A slow hydraulic motor drives a crawler's track through this hub, with up to 400 N m. The motor's shaft has a 1:10 taper, 35 mm at its large end and 42 mm long, with an 8 x 7 x 32 key, and ends in an M20 x 1.5 thread. Take the large end as datum. The sprocket is 15 mm thick, with its middle 36 mm outward; it has a 54 mm bore and five 11 mm holes on a 76 mm circle. A fixed plate with a 58 mm hole surrounds the shaft up to 11 mm from the datum. Worn sprockets are changed in the yard, under a film of mud. We build 120 a year.

The taper carries the torque once a nut draws the hub on; the key backs it up. So the bore is turned to 1:10 from 35 mm and broached for the key. The hub is 43.5 mm long, 1.5 more than the taper, so the nut's washer presses on the hub and never on the shaft's shoulder.

A 54 mm body passes the fixed plate with 2 mm all round. The flange, 98 × 12 mm, starts 5.5 mm beyond that plate. The sprocket sits on a 53.7 mm pilot against it, and comes off without touching the taper.

Five M10 threads go through the flange. At about 38 kN each and friction of 0.12, the joint holds 5 × 38 × 0.12 × 38 mm = 866 N m, twice the peak. I turn it from 42CrMo4 for the threads and the keyway.

The model, in CadQuery:

```python
"""Sprocket hub. The nut draws it onto the motor's taper, which carries the torque; the key only backs it up."""

import cadquery as cq

DISC_T = 15
SPROCKET_PILOT = 54
SPROCKET_PCD = 76
SPROCKET_FLANGE = 12
SPROCKET_FLANGE_D = 98
SPROCKET_HUB_L = 43.5
TAPER = 0.1
TRAVEL_MOTOR = dict(length=152, shaft=35, shaft_l=84, key_at=33)
MOTOR_COLLAR = 12
TAPER_KEY_D = TRAVEL_MOTOR["shaft"] - TAPER * (TRAVEL_MOTOR["key_at"] - MOTOR_COLLAR)  # the taper at the middle of its key
KEY_8_LONG = dict(w=8, h=7, length=32, shaft_depth=4, hub_depth=3.3)  # DIN 6885 A


def hub_keyway(key, bore):
    """A broached keyway on the +x side of a bore along z."""
    return cq.Workplane("XY").box(bore / 2 + key["hub_depth"], key["w"], 400, centered=(False, True, True))


face, pilot = SPROCKET_HUB_L - DISC_T, SPROCKET_PILOT - 0.3
back, wide = face - SPROCKET_FLANGE, TRAVEL_MOTOR["shaft"]

boss = cq.Workplane("XY").circle(SPROCKET_PILOT / 2).extrude(back).faces("<Z").edges().chamfer(1)
flange = (
    cq.Workplane("XY", origin=(0, 0, back))
    .circle(SPROCKET_FLANGE_D / 2)
    .extrude(SPROCKET_FLANGE)
    .edges("%CIRCLE")
    .chamfer(1)
)
spigot = cq.Workplane("XY", origin=(0, 0, face)).circle(pilot / 2).extrude(DISC_T).faces(">Z").edges().chamfer(1)
taper_bore = (
    cq.Workplane("XZ")
    .polyline([
        (0, 0),
        (wide / 2 + 0.8, 0),
        ((wide - TAPER * 0.8) / 2, 0.8),
        ((wide - TAPER * SPROCKET_HUB_L) / 2, SPROCKET_HUB_L),
        (0, SPROCKET_HUB_L),
    ])
    .close()
    .revolve(360, (0, 0, 0), (0, 1, 0))
)
bolt_holes = (
    cq.Workplane("XY")
    .polarArray(SPROCKET_PCD / 2, 0, 360, 5)
    .circle(10 / 2)
    .extrude(SPROCKET_HUB_L)
)

hub = (
    boss.union(flange)
    .union(spigot)
    .cut(taper_bore)
    .cut(hub_keyway(KEY_8_LONG, TAPER_KEY_D))
    .cut(bolt_holes)
)

result = hub
```
